The tip of a parts washer's flexible spout: it forms the jet, and it is where users take hold to aim.

- Datum: the shoulder at the spout's end. Beyond it stands an M10 x 1 male thread, 10 mm long, with a 6.2 mm bore. A copper sealing ring 1 mm thick, 10.2 x 13.5 mm, goes on the shoulder.
- The spout's end sleeve is 14 mm in diameter; the part should carry on its line without a step.
- Flow is about 5.7 L/min of filtered, water-based cleaner. The jet should leave at 3 to 4 m/s: enough to shift grease, not enough to splash back.
- Clear bore of at least 5 mm, so that stray grit passes.
- It gets knocked against castings and handled with wet, greasy hands.
- 4,000 a year.

Jet speed settles the bore. At 5.7 L/min, 5.5 mm gives 95 cm³/s over 23.8 mm², or 4.0 m/s, at the top of the range and above the 5 mm needed for grit.

It is a small round part with an inside thread, so I turn it from brass C360 bar, which taps cleanly and doesn't rust where knocks go through the plating.

The outside is 14 mm, level with the spout's sleeve, and leaves a 2 mm wall round the M10 thread. After 11 mm it tapers to 11 mm at the tip, so users can see where the jet goes and the edge is less exposed to knocks.

With the sealing ring in place, 9 mm of the spout's thread enters. The hole is tapped 10.5 mm deep and drilled 12.5 mm, so the ring is squeezed before the thread can bottom. Total length is 18 mm.

Fingers give under 1 N m on 14 mm and the copper ring wants several, so with a smooth, round outside the joint can weep and a user's twist can unscrew the nozzle. It therefore has two spanner flats, 13 mm across and 7 mm long, milled on the lathe with a driven tool. They start 3 mm from the open end, which stays round to meet the sleeve, and leave 1.5 mm of wall over the thread. Hold the spout's sleeve in soft jaws while tightening.

The model, in CadQuery:

```python
"""Nozzle. z = 0 is its open end, on the sealing ring and so 1 mm beyond the spout's shoulder; z runs towards the tip."""

import cadquery as cq

NECK_THREAD = 10
SLEEVE_D = 14
NOZZLE_L, NOZZLE_TAPER, NOZZLE_TIP, NOZZLE_BORE = 18, 7, 11, 5.5
TAP_DRILL = 9
TAP_DEPTH = 10.5
TAP_DRILL_DEPTH = 12.5
FLATS, FLATS_Z, FLATS_L = 13, 3, 7  # for a 13 mm spanner


def turned(*profile):
    """A profile of (radius, z) points turned about z."""
    return cq.Workplane("XZ").polyline(profile).close().revolve(360, (0, 0), (0, 1))


def neck_socket():
    """The drilled and tapped M10 x 1 hole for the spout's end, from z = 0 up."""
    r, core = NECK_THREAD / 2, TAP_DRILL / 2
    return turned((0, 0), (r, 0), (r, TAP_DEPTH), (core, TAP_DEPTH), (core, TAP_DRILL_DEPTH), (0, TAP_DRILL_DEPTH + 0.3 * TAP_DRILL))


def spanner_flats():
    """The metal that the two flats take off."""
    sides = [(0, s * (FLATS + SLEEVE_D) / 2) for s in (-1, 1)]
    return cq.Workplane("XY", origin=(0, 0, FLATS_Z)).pushPoints(sides).rect(SLEEVE_D, SLEEVE_D).extrude(FLATS_L)


nozzle = (
    turned((0, 0), (SLEEVE_D / 2, 0), (SLEEVE_D / 2, NOZZLE_L - NOZZLE_TAPER), (NOZZLE_TIP / 2, NOZZLE_L), (0, NOZZLE_L))
    .cut(neck_socket())
    .cut(spanner_flats())
    .faces(">Z")
    .workplane(origin=(0, 0, NOZZLE_L))
    .hole(NOZZLE_BORE)
)

result = nozzle
```
